First gear on a small toy motor. The motor turns at 15,000 rpm free and 10,500 under load, and stalls at 1.5 N mm, which will happen.

Measure from the motor's front face along the shaft. The shaft is steel, 1 mm, knurled, and ends at 4.4 mm. A round boss 4 mm across stands 0.7 mm out of the face. The gear goes onto the shaft first, and then passes through a 6.8 mm hole as the motor is lowered into place. The wheel to be driven is acetal, 28 teeth, module 0.5, 20 degrees, profile shift -0.4. It lies from 1.9 to 4.4 mm, with its axis 9.5 mm from the shaft. Another wheel sweeps past the shaft's end at 4.7 mm, so nothing may reach that far.

The gear must stay on the shaft without glue. Greased, indoors. 400,000 a year.

A centre distance of 9.5 mm at module 0.5 leaves 10 teeth beside the wheel's 28. Ten standard teeth would be undercut at the root, so the profile is shifted by +0.4, which matches the wheel's -0.4 and keeps the centre distance. The addendum is cut to 0.85 so that the tips stay blunt, at 6.25 mm across.

At stall the tooth force is 1.5 / 2.5 = 0.6 N, which is little for plastic. I mould it in PA6, because it runs against acetal and unlike plastics wear each other less.

The gear is 2.8 mm long and ends flush with the shaft, so it covers the wheel's 2.5 mm face and stays clear of the wheel beyond. The bore is 0.96 mm, a press fit on the knurl, with a lead-in at the motor's end. About 1.6 mm of nylon remains between bore and tooth root to hold the grip.

The part in CadQuery (millimetres):

```python
"""Motor pinion. z = 0 is the end flush with the shaft's tip, 4.4 mm from the motor's front face; z rises toward the motor."""

from math import acos, cos, degrees, pi, radians, sin, tan
import cadquery as cq

PRESS = 0.04  # interference of plastic on steel
MODULE = 0.5
PINION_TEETH = 10
SHIFT = 0.4
BACKLASH = 0.05
LEVEL = 2.8
MOTOR_SHAFT = 1


def polar(r, angle):
    return r * cos(radians(angle)), r * sin(radians(angle))


def pilot(body, d, size=0.3):
    """A hole with a lead-in at its start."""
    return body.faces(">Z").workplane().cskHole(d, d + 2 * size, 90)


def gear_outline(teeth, module, shift, backlash, addendum=1.0):
    """Involute teeth of 20 degrees, the first one on +x."""
    pitch = module * teeth / 2
    base, tip, root = pitch * cos(radians(20)), pitch + module * (addendum + shift), pitch - module * (1.25 - shift)
    involute = lambda r: degrees(tan(acos(base / r)) - acos(base / r))
    thick = degrees((module * (pi / 2 + 2 * shift * tan(radians(20))) - backlash) / (2 * pitch)) + involute(pitch)
    start = max(base, root)
    radii = [start + (tip - start) * (k / 4) ** 1.6 for k in range(5)]
    foot, step = thick - involute(start), 360 / teeth
    outline = cq.Workplane("XY").moveTo(*polar(root, -foot))
    for middle in (k * step for k in range(teeth)):
        rising, falling = (
            [polar(r, middle + side * (thick - involute(r))) for r in radii] for side in (-1, 1)
        )
        if root < base:
            outline = outline.lineTo(*rising[0])
        outline = (
            outline.spline(rising[1:], includeCurrent=True)
            .threePointArc(polar(tip, middle), falling[-1])
            .spline(falling[-2::-1], includeCurrent=True)
        )
        if root < base:
            outline = outline.lineTo(*polar(root, middle + foot))
        outline = outline.threePointArc(polar(root, middle + step / 2), polar(root, middle + step - foot))
    return outline.close()


def pinion_outline():
    return gear_outline(PINION_TEETH, MODULE, SHIFT, BACKLASH, 0.85)


pinion = pilot(pinion_outline().extrude(LEVEL), MOTOR_SHAFT - PRESS)

result = pinion
```
